- Gearbox case of a steered drive wheel. It also hangs the wheel from a carrier plate.
- Datum: wheel axis and tyre's middle plane; x toward the gears.
- Plate: underside 127.5 mm above the axis; M10 screws at x = -17 and 25.5, ±51 mm across, M8 at x = 76, ±57.5; 6 mm dowels at x = 40, ±59; cable window at x = -45.5 to -16.5, ±28.
- Tyre: 220 × 70 mm, turning under the plate, on a rim of 180 mm bore and the same width.
- Fixed hollow axle: butts at x = 26, 70 mm bore, 95 mm outside, ten M6 and a 6 mm dowel on about 84 mm. A 103 mm spacer round it butts there too.
- Input shaft on the axis: 42 mm bearings at x = 35 to 47 and 67 to 79.
- Second shaft 66 mm above: 28 mm needle cup at x = 31 to 47, 35 mm bearing at 69 to 80. Its gear is 107.5 mm across, at x = 51 to 63.
- On the face at x = 83: brake flange with four M4 on 52 mm, round the input shaft; 69 mm bearing cover with six M3 on 60.5 mm, round the second; M8 × 1 grease plug.
- Seals: input shaft's, 30 mm outside, at x = 25 to 30; wheel's V-ring on a 165 mm seat, backed at x = 34.5.
- Loads: 9,810 N up, 2,940 N sideways at the floor, 224 Nm wheel torque.
- Grease inside, dust and knocks outside. 600 a year.

The case must hold two shafts parallel and reach over the tyre, a shape that suits a steel sand casting at 600 a year. A hood runs over the tyre to x = -30, so the M10 screws stand on both sides of the wheel's load line. It clears the tyre by 7 mm. The case's back stands only 2.5 mm off the tyre's side, and a raw edge on the round shield that closes the wheel would stand 1.6 mm inside the rim. A sand casting can stray by 2 mm, which would leave 0.5 mm at the tyre and let the rim rub. So both are cut wherever they stand proud, along with the wheel seal's seat: the back to x = 37.5 out to a 112 mm radius, the shield's edge to 176 mm across, 2 mm inside the rim.

The gear's room is 20 mm wide with a 57 mm radius, 3.2 mm clear of the teeth. It is open at the top, so one core forms it and the gear drops in; a gasket in a recess seals it under the plate, which rests metal to metal.

Outer walls lean 1° for the sand and machined faces carry 3 mm of stock, the pads under the axle's three through screws 1.6 mm; the two cuts beside the wheel need none, as they take only what stands proud. The 16 mm outer wall is pocketed 9 mm deep, leaving 7 mm between ribs. Both shafts' seats are bored in one set-up, which holds the 66 mm centres. A 70 mm spigot centres the axle.

The part in CadQuery (millimetres):

```python
"""Housing. z is the brief's x, along the wheel's axis; y is up and x runs across. The hub is the hollow axle."""

import cadquery as cq
from math import acos, asin, cos, degrees, hypot, radians, sin, tan


def polar(radius, angle, centre=(0, 0)):
    return (centre[0] + radius * cos(radians(angle)), centre[1] + radius * sin(radians(angle)))


def bolt_circle(diameter, count, start=0, centre=(0, 0)):
    return [polar(diameter / 2, start + k * 360 / count, centre) for k in range(count)]


PITCH = {3: 0.5, 4: 0.7, 5: 0.8, 6: 1, 8: 1.25, 10: 1.5}  # ISO 261
CORE = {3: 2.5, 4: 3.3, 5: 4.2, 6: 5, 8: 6.8, 10: 8.5}
CLEARANCE = {3: 3.4, 4: 4.5, 5: 5.5, 6: 6.6, 8: 9, 10: 11}  # ISO 273
THREAD_DEPTH = {3: 7, 4: 8, 6: 16, 8: 18}
SLIP, TIGHT = 0.02, 0.005  # on the radius: the spigot's play; half the needle cup's tightness
LEAD, EDGE = 0.5, 1  # lead-in chamfers; outer edges
WHEEL_R = 110
PLATE_TOP = 247.5
PLATE_T = 10
PLATE_Z = PLATE_TOP - PLATE_T
COUNTER_TEETH = dict(module=2, teeth=11, shift=0.4, backlash=0.1)
INTERNAL_TEETH = dict(module=2, teeth=77, shift=0.4, backlash=-0.1)  # the sizes of its gaps
COUNTER_Y = COUNTER_TEETH["module"] * (INTERNAL_TEETH["teeth"] - COUNTER_TEETH["teeth"]) / 2
COUNTER_AT = (0, COUNTER_Y)
INPUT_BEARING, INPUT_BEARING_Z = (20, 42, 12), (35, 67)  # 6004
COUNTER_BEARING, COUNTER_BEARING_Z = (22, 28, 16), 31  # HK 2216, C0 22 kN against 4.6 kN when the brake drops
COVER_BEARING, COVER_BEARING_Z = (15, 35, 11), 69  # 6202; it locates the countershaft both ways
SHAFT_SEAL, SHAFT_SEAL_Z = (20, 30, 5), (25, 80)  # DIN 3760
WHEEL_SEAL = (165, 175, 6)
DOWEL_DEPTH = 7.5
HOOD_SCREWS = [(x, y) for x in (-17, 25.5) for y in (-51, 51)]
WALL_SCREWS, PLATE_DOWELS = [(76, -57.5), (76, 57.5)], [(40, -59), (40, 59)]
HOUSING_TOP = PLATE_Z - WHEEL_R
SPIGOT_Z, HUB_Z, SHIELD_Z, LIP_Z, BACK_Z, PAD_Z, FACE_Z = 21, 26, 30, 34.5, 37.5, 41, 83
SPIGOT_R, HUB_SEAT_R, SHIELD_R, CONE_R, PAD_R, NECK_R, BELLY_R = 35, 51.5, 88.5, 62, 50, 35.5, 70.5
TOP_HALF, RIDGE_HALF, RIDGE_Y, FACE_HALF = 66, 80.5, (76, 82), 67.5
DRAFT, POCKET_DRAFT, CAST_STOCK, SPOT_FACE = 1, 2, 3, (12, 1.6)  # walls and pockets lean for the sand
HOOD_END, HOOD_ARCH_R, HOOD_EDGE_Y, HOOD_NOTCH = -30, 117, 94, (-15, 31)  # notch: its floor, half its width
ROOM_Z, ROOM_HALF, ROOM_CORNER = (47, 67), 57, 5  # the first-stage gear's room
TOP_GASKET_T = 2
GASKET_SQUEEZE = 0.2
GASKET_LEDGE = 3.5
GASKET_AT, GASKET_RECESS = (sum(ROOM_Z) / 2, 0), TOP_GASKET_T * (1 - GASKET_SQUEEZE)
POCKETS = [(29, 44.5), (50, 59.5), (65, 74.5), (80, 89.5), (95, 105)]  # from, to; ribs stand between them
POCKET_X, POCKET_DEPTH, POCKET_CORNER = (17, 46), 9, 2
COVER_R = 34.5
COVER_HOLE = 31
PINION_HOLE = 25
SHAFT_HOLE = 28.5
COVER_PCD = 60.5
COUNTER_SEAT_D = COUNTER_BEARING[1] - 4 * TIGHT  # N6: the drawn cup comes oversize, and its fit alone holds it
HUB_SCREW_R, HUB_BOLT_R, HUB_BOLT_PITCH = 42.5, 41.5, 36
HUB_SCREWS = [polar(HUB_SCREW_R, angle) for angle in (0, 180, -75)]
HUB_BOLTS = [polar(HUB_BOLT_R, k * HUB_BOLT_PITCH) for k in (1, 2, 3, 4, 6, 7, 9)]  # with the three screws, ten all round
HUB_DOWEL_ANGLE = 6.5 * HUB_BOLT_PITCH
HUB_THREAD = 11.5
HUB_DOWEL = polar(HUB_BOLT_R, HUB_DOWEL_ANGLE)
FLANGE_SCREWS = bolt_circle(52, 4, 45)
GREASE_AT = (0, 116)
GREASE_WAYS, GREASE_WAY_D = [(-42, 48), (42, 48)], 8  # from the first stage's room to the final stage's
RIM_BORE_R = 90
SHIELD_CUT_R, BACK_CUT_R = RIM_BORE_R - 2, WHEEL_R + 2  # the shield's edge and the case's back are cut beside the wheel, wherever they stand proud


def above(points, z):
    """Places on a face that looks along +z."""
    return cq.Workplane("XY", origin=(0, 0, z)).pushPoints(points)


def below(points, z):
    """Places on a face that looks along -z."""
    return cq.Workplane("YX", origin=(0, 0, z)).pushPoints([(y, x) for x, y in points])


def on_top(points):
    """Places on the housing's top face, from the plate's x and y."""
    return cq.Workplane("ZX", origin=(0, HOUSING_TOP, 0)).pushPoints(points)


def corners(profile):
    """A profile with its chamfers cut."""
    points = []
    for before, (r, z, *size), after in zip(profile[-1:] + profile, profile, profile[1:] + profile[:1]):
        if not size:
            points.append((r, z))
            continue
        for other in (before, after):
            share = size[0] / hypot(other[0] - r, other[1] - z)
            points.append((r + (other[0] - r) * share, z + (other[1] - z) * share))
    return points


def turned(profile, at=(0, 0)):
    """A profile of radii and heights, revolved about an axis along z."""
    return cq.Workplane("XZ", origin=(*at, 0)).polyline(corners(profile)).close().revolve(360, (0, 0, 0), (0, 1, 0))


def rod(diameter, start, end, at=(0, 0)):
    return cq.Workplane("XY", origin=(*at, start)).circle(diameter / 2).extrude(end - start)


def holes(places, diameter, depth):
    return places.circle(diameter / 2).extrude(-depth)


def tapped(places, size, depth):
    """Blind threads, drilled two pitches deeper."""
    return holes(places, size, depth).union(holes(places, CORE[size], depth + 2 * PITCH[size]))


def reamed(places, size, depth):
    """Blind H7 holes, drilled a little deeper."""
    return holes(places, size, depth).union(holes(places, size - 0.2, depth + 0.6))


def rounded_rectangle(width, height, radius):
    return cq.Sketch().rect(width, height).vertices().fillet(radius)


def housing_outline(top):
    """The gear case at its parting: a roof that widens to a ridge, and flanks that run onto a round belly."""
    reach = hypot(RIDGE_HALF, RIDGE_Y[0] - COUNTER_Y)
    touch = degrees(asin((RIDGE_Y[0] - COUNTER_Y) / reach) - acos(BELLY_R / reach))
    top_half = TOP_HALF - (top - HOUSING_TOP) * (RIDGE_HALF - TOP_HALF) / (HOUSING_TOP - RIDGE_Y[1])
    x, y = polar(BELLY_R, touch, COUNTER_AT)
    return (
        cq.Workplane("XY", origin=(0, 0, BACK_Z))
        .moveTo(x, y)
        .lineTo(RIDGE_HALF, RIDGE_Y[0])
        .lineTo(RIDGE_HALF, RIDGE_Y[1])
        .lineTo(top_half, top)
        .lineTo(-top_half, top)
        .lineTo(-RIDGE_HALF, RIDGE_Y[1])
        .lineTo(-RIDGE_HALF, RIDGE_Y[0])
        .lineTo(-x, y)
        .threePointArc((0, COUNTER_Y - BELLY_R), (x, y))
        .close()
    )


def housing_casting(stock):
    """The housing as cast, parted at the back of the gear case, with that much stock on the faces that are machined."""
    face, lean = FACE_Z + stock, tan(radians(DRAFT))
    floor, pocket_lean = FACE_Z - POCKET_DEPTH, tan(radians(POCKET_DRAFT))
    hood_depth = BACK_Z - HOOD_END
    top = HOUSING_TOP + stock + hood_depth * lean

    # Hood over the wheel, notched under the plate's window
    arch = cq.Solid.makeCone(HOOD_ARCH_R + hood_depth * lean, HOOD_ARCH_R, hood_depth, cq.Vector(0, 0, HOOD_END))
    below_edge = (
        cq.Workplane("YZ")
        .polyline([(-HOOD_EDGE_Y, BACK_Z), (HOOD_EDGE_Y, BACK_Z),
                   (HOOD_EDGE_Y + hood_depth * lean, HOOD_END), (-HOOD_EDGE_Y, HOOD_END)])
        .close()
        .extrude(WHEEL_R, both=True)
    )
    notch_half = HOOD_NOTCH[1] + 4
    notch_top = notch_half - (HOOD_NOTCH[0] - HOOD_END) / tan(radians(75))
    notch = (
        cq.Workplane("XZ")
        .polyline([(-notch_half, HOOD_END), (notch_half, HOOD_END), (notch_top, HOOD_NOTCH[0]), (-notch_top, HOOD_NOTCH[0])])
        .close()
        .extrude(-2 * HOUSING_TOP)
    )
    hood = housing_outline(top).extrude(-hood_depth, taper=DRAFT).cut(arch).cut(below_edge).cut(notch)

    # Gear case, neck round the input shaft, ribs, bevelled ridges
    neck = cq.Solid.makeCone(NECK_R, NECK_R - (face - BACK_Z) * lean, face - BACK_Z, cq.Vector(0, 0, BACK_Z))
    case = housing_outline(top).extrude(face - BACK_Z, taper=DRAFT)
    casting = hood.union(case).union(cq.Workplane(obj=neck))
    bosses = [
        cq.Solid.makeCone(COVER_R + (face - floor) * pocket_lean, COVER_R, face - floor, cq.Vector(*at, floor))
        for at in (COUNTER_AT, (0, 0))
    ]
    for low, high in POCKETS:
        for side in (1, -1):
            pocket = (
                cq.Workplane("XY", origin=(side * sum(POCKET_X) / 2, (low + high) / 2, face))
                .placeSketch(rounded_rectangle(POCKET_X[1] - POCKET_X[0], high - low, POCKET_CORNER))
                .extrude(floor - face, taper=POCKET_DRAFT)
            )
            for boss in bosses:
                pocket = pocket.cut(boss)
            casting = casting.cut(pocket)
    for side in (1, -1):
        bevel = (
            cq.Workplane("XZ")
            .polyline([(side * (FACE_HALF - 10), FACE_Z + 10), (side * (FACE_HALF + 40), FACE_Z - 40),
                       (side * (FACE_HALF + 40), FACE_Z + 10)])
            .close()
            .extrude(2 * HOUSING_TOP, both=True)
        )
        casting = casting.cut(bevel)

    # Shield that closes the wheel, with the hub's seat and spigot
    shield = turned([(0, SPIGOT_Z - stock), (SPIGOT_R + stock, SPIGOT_Z - stock), (SPIGOT_R + stock + EDGE, HUB_Z - stock), (HUB_SEAT_R + stock, HUB_Z - stock),
                     (HUB_SEAT_R + stock + EDGE, SHIELD_Z - stock), (SHIELD_R - LEAD, SHIELD_Z - stock), (SHIELD_R, BACK_Z), (CONE_R, BACK_Z),
                     (PAD_R, PAD_Z + SPOT_FACE[1]), (0, PAD_Z + SPOT_FACE[1])])
    return casting.union(shield)


def gear_room(top):
    """The cored room of the first-stage gear, open at the top."""
    return (
        cq.Workplane("XY", origin=(0, 0, ROOM_Z[0]))
        .moveTo(ROOM_HALF, top)
        .lineTo(ROOM_HALF, COUNTER_Y)
        .threePointArc((0, COUNTER_Y - ROOM_HALF), (-ROOM_HALF, COUNTER_Y))
        .lineTo(-ROOM_HALF, top)
        .close()
        .extrude(ROOM_Z[1] - ROOM_Z[0])
        .faces("|Z")
        .edges("not >Y")
        .fillet(ROOM_CORNER)
    )


def gasket_outline(margin):
    """The mouth of the gear room, grown by that margin."""
    return rounded_rectangle(ROOM_Z[1] - ROOM_Z[0] + 2 * margin, 2 * (ROOM_HALF + margin), ROOM_CORNER + margin)


def bore(diameter, mouth, floor, at=(0, 0)):
    """A seat with its lead-in."""
    way = 1 if floor > mouth else -1
    profile = [(0, mouth), (diameter / 2 + LEAD, mouth), (diameter / 2, mouth + way * LEAD), (diameter / 2, floor), (0, floor)]
    return turned(profile, at)


casting, room = housing_casting(CAST_STOCK), gear_room(HOUSING_TOP + PLATE_T)
machined = cq.Workplane("XY", origin=(0, HOUSING_TOP - 200, FACE_Z - 200)).box(400, 400, 400)
housing = casting.cut(room).intersect(machined)

# Wheel side: spigot, the hub's seat and the wheel seal's, and the room for the rim and tyre
clear, land = SPIGOT_Z - 2 * CAST_STOCK, WHEEL_SEAL[0] / 2
wheel_side = turned([(0, clear), (0, SPIGOT_Z), (SPIGOT_R - SLIP, SPIGOT_Z, LEAD), (SPIGOT_R - SLIP, HUB_Z), (HUB_SEAT_R, HUB_Z), (HUB_SEAT_R, SHIELD_Z),
                     (land, SHIELD_Z, LEAD), (land, LIP_Z), (SHIELD_CUT_R, LIP_Z), (SHIELD_CUT_R, BACK_Z),
                     (BACK_CUT_R, BACK_Z), (BACK_CUT_R, clear)])
housing = (
    housing.cut(wheel_side)
    .cut(bore(SHAFT_SEAL[1], SPIGOT_Z, SHAFT_SEAL_Z[0] + SHAFT_SEAL[2]))
    .cut(tapped(below(HUB_BOLTS, HUB_Z), 6, HUB_THREAD))
    .cut(reamed(below([HUB_DOWEL], HUB_Z), 6, DOWEL_DEPTH))
    .cut(holes(below(GREASE_WAYS, SHIELD_Z), GREASE_WAY_D, ROOM_Z[0] - SHIELD_Z))
)

# Brake side: the seats of both shafts
housing = (
    housing.cut(bore(INPUT_BEARING[1], FACE_Z, INPUT_BEARING_Z[0]))
    .cut(rod(SHAFT_HOLE, SPIGOT_Z, FACE_Z))
    .cut(bore(COVER_BEARING[1], FACE_Z, COVER_BEARING_Z, COUNTER_AT))
    .cut(rod(COVER_HOLE, ROOM_Z[1], FACE_Z, COUNTER_AT))
    .cut(bore(COUNTER_SEAT_D, ROOM_Z[0], COUNTER_BEARING_Z, COUNTER_AT))
    .cut(rod(PINION_HOLE, SHIELD_Z, FACE_Z, COUNTER_AT))
    .cut(holes(above(HUB_SCREWS, PAD_Z + SPOT_FACE[1]), *SPOT_FACE))
    .cut(holes(above(HUB_SCREWS, PAD_Z), CLEARANCE[6], PAD_Z - HUB_Z))
    .cut(tapped(above(bolt_circle(COVER_PCD, 6, 30, COUNTER_AT), FACE_Z), 3, THREAD_DEPTH[3]))
    .cut(tapped(above(FLANGE_SCREWS, FACE_Z), 4, THREAD_DEPTH[4]))
    .cut(holes(above([GREASE_AT], FACE_Z), 8, FACE_Z - ROOM_Z[1]))
)

# Top: the plate lies on it metal to metal, round the gasket's recess
recess = (
    cq.Workplane("ZX", origin=(GASKET_AT[1], HOUSING_TOP, GASKET_AT[0]))
    .placeSketch(gasket_outline(GASKET_LEDGE))
    .extrude(-GASKET_RECESS)
)
housing = (
    housing.cut(recess)
    .cut(holes(on_top(HOOD_SCREWS), 10, HOUSING_TOP - HOOD_EDGE_Y))
    .cut(tapped(on_top(WALL_SCREWS), 8, THREAD_DEPTH[8]))
    .cut(reamed(on_top(PLATE_DOWELS), 6, DOWEL_DEPTH))
)

result = housing
```
